A robotic index finger's middle segment is made in two halves; this one holds the last joint. With z measured from the segment's lower pin toward the tip, the other half is glued on at z = 10, where the finger is 15 mm wide and 15.5 deep. At z = 23 a pin 2.9 mm thick and 14 long carries the fingertip segment, which bends from 0 to 80 degrees toward the palm. Its tongue is 7 mm wide and reaches 5.5 mm back from the pin, and its shoulders lie 5.8 beyond. A closing and an opening cord, both 0.8 mm, run 4 mm to either side of the centre, toward palm and back. The closing cord can press the joint with 54 N. A 6 N side load on the fingertip, 21 mm past the pin, must be borne. The need is ten a year, for use indoors.

The side load makes 6 x 21 = 126 N mm at the pin and 204 at the seam. The seam's nearly full section takes that easily. The two prongs, about 3 mm thick, are the weak place, because the layers lie across them. They are left as thick as the finger's width allows and remain to be tested.

PLA, printed solid on the glued face, needs no support in the upright slot. The slot is 7.6 mm wide for the 7 mm tongue. At the back its floor is 5.8 mm from the pin and stops the straight finger. On the palm side it goes 3 mm deeper. The fork's outer end is cut away toward the palm, so that the next segment can fold.

The pin's hole is drilled to 3.0 mm. That leaves the 2.9 mm pin 0.1 mm of play, so a drop of glue at each end holds it in the prongs. One 2.8 by 9 mm passage serves both cords, and a raised band, 0.25 mm proud, runs along the glue line.

CAD program (CadQuery, mm):

```python
"""Index second upper."""

import math
import cadquery as cq

GAP = 0.3  # between printed faces that slide
PIN_SEAT = 3

lengths = (36, 23, 13)  # pin to pin, then last pin to the tip cap
widths = (17, 15, 14, 13.5)  # at each pin, then at the tip cap
noses = (8.5, 6, 5.5)  # how far tongue and fork reach past each pin
tongues = (9.5, 8, 7)  # width of each tongue

FULLNESS = 2.3  # of the digits' sections: 2 is an ellipse
HOLLOW_W, HOLLOW_H = 2.8, 9  # way for both tendons through a segment
BAND, BAND_W = 0.25, 2  # raised band round a segment's seam
THROAT = 3  # a fork's slot is so much deeper on the palm side
MIDDLE_SEAM = 0.45


def oval_point(angle, z, width, deeper=0.5):
    """A point of a rounded section, at an angle from -y toward +x."""
    a, b = width / 2, (width + deeper) / 2
    u, v = math.sin(math.radians(angle)), -math.cos(math.radians(angle))
    r = (abs(u / a) ** FULLNESS + abs(v / b) ** FULLNESS) ** (-1 / FULLNESS)
    return cq.Vector(r * u, r * v, z)


def oval(*row, start=135):
    spots = [oval_point(start + 15 * k, *row) for k in range(24)]
    edge = cq.Edge.makeSpline(spots, periodic=True, parameters=list(range(25)))
    return cq.Wire.assembleEdges([edge])


def skin(rows):
    return cq.Workplane(obj=cq.Solid.makeLoft([oval(*row) for row in rows]))


def cut_nose(body, joint, z):
    """The end past a pin: square at the back, where it stops the straight finger, and cut away on the palm side."""
    reach, side = noses[joint], widths[joint]
    belly = min(reach, 0.37 * side)
    corners = [(side, reach), (0, reach), (-0.8 * belly, 0.45 * reach), (-belly, -reach - GAP),
               (-side, -reach - GAP - 1.5 * (side - belly)), (-side, reach + 3), (side, reach + 3)]
    waste = (
        cq.Workplane("YZ", origin=(-side, 0, z))
        .polyline(corners).close()
        .extrude(2 * side)
        .edges("|X")
        .filter(lambda e: -0.9 * belly < e.Center().y < 1)
        .fillet(4)
    )
    return body.cut(waste)


def cut_fork(body, joint, z):
    body = cut_nose(body, joint, z)
    floor, side, half = noses[joint] + GAP, widths[joint], tongues[joint] / 2 + GAP
    slot = [(side, side), (side, -floor), (2, -floor), (-6, -floor - THROAT), (-side, -floor - THROAT), (-side, side)]
    body = body.cut(cq.Workplane("YZ", origin=(-half, 0, z)).polyline(slot).close().extrude(2 * half))
    mouth = [(-half + 1, floor - 1.8), (half - 1, floor - 1.8), (half + 1, floor + 0.2), (-half - 1, floor + 0.2)]
    body = body.cut(cq.Workplane("XZ", origin=(0, side, z)).polyline(mouth).close().extrude(2 * side))  # lead-in for the tongue
    return body.cut(cq.Workplane("YZ", origin=(-side, 0, z)).circle(PIN_SEAT / 2).extrude(2 * side))


length, (near, far) = lengths[1], widths[1:3]
seam = round(length * MIDDLE_SEAM)

segment = skin([
    (-noses[1] - 1, near - 0.6, 0),
    (length * MIDDLE_SEAM, near),
    (length + noses[2] + 1, far - 0.8),
])
segment = segment.union(skin([(z, near + 2 * BAND) for z in (noses[1] + 2 * GAP, seam + BAND_W / 2)]))

# Finger segments are printed in two halves, each standing on the face that is glued.
half = segment.intersect(
    cq.Workplane("XY", origin=(0, 0, seam)).box(4 * near, 4 * near, 2 * length, centered=(True, True, False))
)
half = cut_fork(half, 2, length)
hollow = (
    cq.Workplane("XY", origin=(0, 0, noses[1]))
    .rect(HOLLOW_W, HOLLOW_H)
    .extrude(length - noses[1])
)

result = half.cut(hollow)
```
